This piece joins a prosthetic hand's turning wrist to its forearm socket, in sweat, 1,000 times a year. With heights from the socket's edge toward the hand, it fills a 47.3 mm bore 15 mm deep, held by four M3 screws at −11 (16° and every 90°), and houses a 39 mm circuit board at −6 on three M2 screws at radius 15.5 mm (0, 125, 215°), while a 15.4 mm cable hood passes its centre. Above, two ring halves of 38 mm bore with a 36.9 mm lip from +1.2 to +2.55 clamp it under 300 N and 29 N m, a 24 mm bush stands at −0.5, four M2.5 set screws at radius 14 mm (55° and every 90°) lift a 30.2 mm spring ring with 285 N, and a 30° stop key, radii 15.6 to 18.8 mm, slides ±15.1° about 270° at +3.7.

Almost every interface is round and on one axis, so I turn the piece from 6061-T6 bar, then drill it and mill the key's notch.

A 47 mm plug slides into the bore, and a 52 mm flange, 1 mm thick, stops it at the socket's edge. The board's cup is 41 mm wide. That leaves a 3 mm wall, six turns for each M3 screw.

The ring's lip hooks under a 38 mm neck by 0.55 mm all round. The bending moment presses there with 29,000 / (π × 18.7² × 0.55) = 48 MPa, well below this alloy's yield of about 275 MPa.

The deck between cup and spring well is 5.4 mm thick, so the set screws have thread right through it. An 18 mm hole lets the cable hood pass and leaves a ledge under the bush. The notch spans 60.2°: the key's 30° and its travel both ways.

The model, in FreeCAD:

```python
"""Wrist spigot. z = 0 lies 13 mm above the socket's edge, and +z points toward the hand."""

import math
import FreeCAD as App
import Part
from FreeCAD import Vector

Z = Vector(0, 0, 1)


def polar(r, angle):
    return r * math.cos(math.radians(angle)), r * math.sin(math.radians(angle))


HAND_Z = 228
SOCKET_SCREW_Z = 204
SOCKET_SCREW_TURNS = (16, 106, 196, 286)
RING_D = 53
SPIGOT_D, SPIGOT_L, WRIST_H, SPIGOT_FLANGE_D, SPIGOT_FLANGE = 47, 15, 13, 52, 1
SPIGOT_CUP_R, SPIGOT_DECK, SPIGOT_HOLE_R = 20.5, -15, 9
NECK_R, NECK_TOP, NECK_GROOVE_R, NECK_GROOVE_TOP = 19, -7.5, 18.4, -10.4
WELL_R = 15.3
WELL_Z = -9.6
ADJUSTERS = [polar(14, 55 + 90 * k) for k in range(4)]
WRIST_STOP_TURN = 90
KEY_ARC = 30
KEY_Z = -9.3
KEY_TRAVEL = 15.1
WRIST_BUSH_R = 12
WRIST_BUSH_END = -13.5
CONTROLLER_SCREWS = [polar(15.5, a) for a in (0, 125, 215)]


def turned(*profile, at=(0, 0, 0), way=(0, 0, 1)):
    """A solid of revolution from its half section (r, z)."""
    points = [Vector(r, 0, z) for r, z in profile]
    solid = Part.Face(Part.makePolygon(points + points[:1])).revolve(Vector(0, 0, 0), Z, 360)
    solid.Placement = App.Placement(Vector(*at), App.Rotation(Z, Vector(*way)))
    return solid


TAP_DRILL = {2: 1.6, 2.5: 2.05, 3: 2.5}


def tapped(at, along, m, thread, depth):
    return dict(at=at, along=along, d=TAP_DRILL[m], depth=depth, tap=m, tap_depth=thread)


def drill(part, holes):
    """Drills holes in the part: the drill with its point, and the thread size."""
    tools = []
    for h in holes:
        r, deep, mouth = h["d"] / 2, h["depth"], h["tap"] / 2
        tools.append(turned((0, -1), (mouth, -1), (mouth, h["tap_depth"]), (r, h["tap_depth"]),
                            (r, deep), (0, deep + 0.6 * r), at=h["at"], way=h["along"]))
    return part.cut(tools)


def radial(r, turn, z):
    """A place on a round face, and the way in."""
    return (*polar(r, turn), z), (*polar(-1, turn), 0)


SPIGOT_END, SPIGOT_SHOULDER = -WRIST_H - SPIGOT_L, -WRIST_H
SPIGOT_TURNS = [a - 90 for a in SOCKET_SCREW_TURNS]
SPIGOT_HOLES = [*[tapped(*radial(SPIGOT_D / 2, a, SOCKET_SCREW_Z - HAND_Z), 3, 4.8, 6) for a in SPIGOT_TURNS],
                *[tapped((x, y, SPIGOT_DECK), (0, 0, 1), 2, 3.7, 4.4) for x, y in CONTROLLER_SCREWS],
                *[tapped((x, y, SPIGOT_DECK), (0, 0, 1), 2.5, WELL_Z - SPIGOT_DECK + 1, WELL_Z - SPIGOT_DECK + 2) for x, y in ADJUSTERS]]
NOTCH_ARC = KEY_ARC + 2 * KEY_TRAVEL


def wedge(arc, z0, z1):
    """A sector centred on 270°, where the stop key slides."""
    corners = [(0, 0), *[polar(-RING_D / 2, WRIST_STOP_TURN + side * arc / 2) for side in (-1, 1)]]
    points = [Vector(x, y, z0) for x, y in corners]
    return Part.Face(Part.makePolygon(points + points[:1])).extrude(Vector(0, 0, z1 - z0))


def spigot_outside():
    r, flange, top = SPIGOT_D / 2, SPIGOT_FLANGE_D / 2, SPIGOT_SHOULDER + SPIGOT_FLANGE
    return [(r - 0.8, SPIGOT_END), (r, SPIGOT_END + 0.8), (r, SPIGOT_SHOULDER), (flange, SPIGOT_SHOULDER), (flange, top), (NECK_GROOVE_R, top), (NECK_GROOVE_R, NECK_GROOVE_TOP),
            (NECK_R, NECK_GROOVE_TOP), (NECK_R, NECK_TOP)]


def spigot_inside():
    return [(WELL_R, NECK_TOP), (WELL_R, WELL_Z), (WRIST_BUSH_R + 0.4, WELL_Z), (WRIST_BUSH_R, WELL_Z - 0.4), (WRIST_BUSH_R, WRIST_BUSH_END), (SPIGOT_HOLE_R, WRIST_BUSH_END), (SPIGOT_HOLE_R, SPIGOT_DECK),
            (SPIGOT_CUP_R, SPIGOT_DECK), (SPIGOT_CUP_R, SPIGOT_END + 0.4), (SPIGOT_CUP_R + 0.4, SPIGOT_END)]


spigot = turned(*spigot_outside(), *spigot_inside())
spigot = spigot.cut(wedge(NOTCH_ARC, KEY_Z, 0))
spigot = drill(spigot, SPIGOT_HOLES)

result = spigot
Part.show(result)
```
